- First gear on the motor that rolls a welding robot's forearm.
- Datum: end face of the motor shaft. The shaft is 14 mm thick, with an 8 mm bore 23 mm deep and a 3 mm cross hole 10 mm from the end.
- Mating wheel: 103 teeth, module 0.8, 20° pressure angle, 10 mm wide, lying 4 to 14 mm in front of the shaft's end. Centre distance 48 mm.
- Motor and gear go in together through an 18 mm hole.
- Peak torque 3.8 Nm in both directions, at about 2,900 rpm.
- Grease, closed case.
- Yearly need: 400.

Forty-eight millimetres between centres leaves 17 teeth, 15.2 mm over the tips, which passes the 18 mm hole. The root is only 11.6 mm across, so the gear cannot be bored to fit over a 14 mm shaft. It gets a shank that goes into the shaft instead.

The shank is 0.015 mm larger than the bore and is shrunk in, and a 3 mm cross pin secures it. It is 22 mm long in a 23 mm bore, so an 11 mm neck, not the shank's tip, stops against the shaft's end. That neck is below the root diameter, which lets the hob run out.

The teeth are 12 mm wide, 1 mm past the wheel on each side. Tooth force is 3.8 / 0.0068 = 560 N, about 230 MPa at the root. Case-hardened 16MnCr5 takes that easily and resists wear on the fastest mesh of the train.

The model, in CadQuery:

```python
"""Roll pinion. The end face of the motor shaft lies at z = 130; the shank points to +z, into the shaft, and the teeth lie below."""

import math
import cadquery as cq

LEAD = 0.5
ROLL_1 = (0.8, 17, 103)  # axis 4
BACKLASH = 0.06
ROLL_SHAFT = (14, 30, 8, 23, 3, 10)
ROLL_SHANK_GRIP = 0.015
ROLL_FIRST_WHEEL = (116, 126)
ROLL_PAD = 160


def tooth(module, count, backlash):
    """(radius, half angle) up one flank of an involute tooth of 20 degrees; it takes half of the mesh's backlash."""
    pitch, pressure = module * count / 2, math.radians(20)
    base, root, tip = pitch * math.cos(pressure), pitch - module * 1.25, pitch + module
    involute = lambda angle: math.tan(angle) - angle
    half = (math.pi / 2 - backlash / 2 / module) / count + involute(pressure)
    low = max(base, root)
    radii = [low + (tip - low) * (k / 4) ** 1.5 for k in range(5)]
    return [(root, half)] * (root < base) + [(r, half - involute(math.acos(base / r))) for r in radii]


def spot(r, angle):
    return r * math.cos(angle), r * math.sin(angle)


ROLL_END = ROLL_PAD - ROLL_SHAFT[1]
start, end = ROLL_FIRST_WHEEL[0] - 1, ROLL_FIRST_WHEEL[1] + 1
module, count = ROLL_1[:2]
tip_r = module * (count + 2) / 2
collar_r = 11 / 2
shank_r = (ROLL_SHAFT[2] + ROLL_SHANK_GRIP) / 2
shank_end = ROLL_END + ROLL_SHAFT[3] - 1

# The blank, with a lead-in on every outer corner
pinion = (
    cq.Workplane("XZ")
    .polyline([
        (0, start),
        (tip_r - LEAD, start),
        (tip_r, start + LEAD),
        (tip_r, end - LEAD),
        (tip_r - LEAD, end),
        (collar_r, end),
        (collar_r, ROLL_END - LEAD),
        (collar_r - LEAD, ROLL_END),
        (shank_r, ROLL_END),
        (shank_r, shank_end - LEAD),
        (shank_r - LEAD, shank_end),
        (0, shank_end),
    ])
    .close()
    .revolve(360, (0, 0), (0, 1))
)

# The gaps between the teeth; the first tooth lies on +x
flank, step = tooth(module, count, BACKLASH), 2 * math.pi / count
near = [spot(r, a) for r, a in flank]
far = [spot(r, step - a) for r, a in flank]
gap = (
    cq.Workplane("XY", origin=(0, 0, start))
    .moveTo(*near[0])
    .lineTo(*near[1])
    .spline(near[2:], includeCurrent=True)
    .lineTo(*spot(tip_r + module, step / 2))
    .lineTo(*far[-1])
    .spline(far[-2:0:-1], includeCurrent=True)
    .lineTo(*far[0])
    .threePointArc(spot(flank[0][0], step / 2), near[0])
    .close()
    .extrude(end - start)
)
gaps = (
    cq.Workplane("XY")
    .polarArray(0, 0, 360, count)
    .eachpoint(lambda loc: gap.val().moved(loc))
)
pinion = pinion.cut(gaps)

# Cross hole through the shank
cross_hole = (
    cq.Workplane("YZ", origin=(0, 0, ROLL_END + ROLL_SHAFT[5]))
    .circle(ROLL_SHAFT[4] / 2)
    .extrude(20, both=True)
)

result = pinion.cut(cross_hole)
```
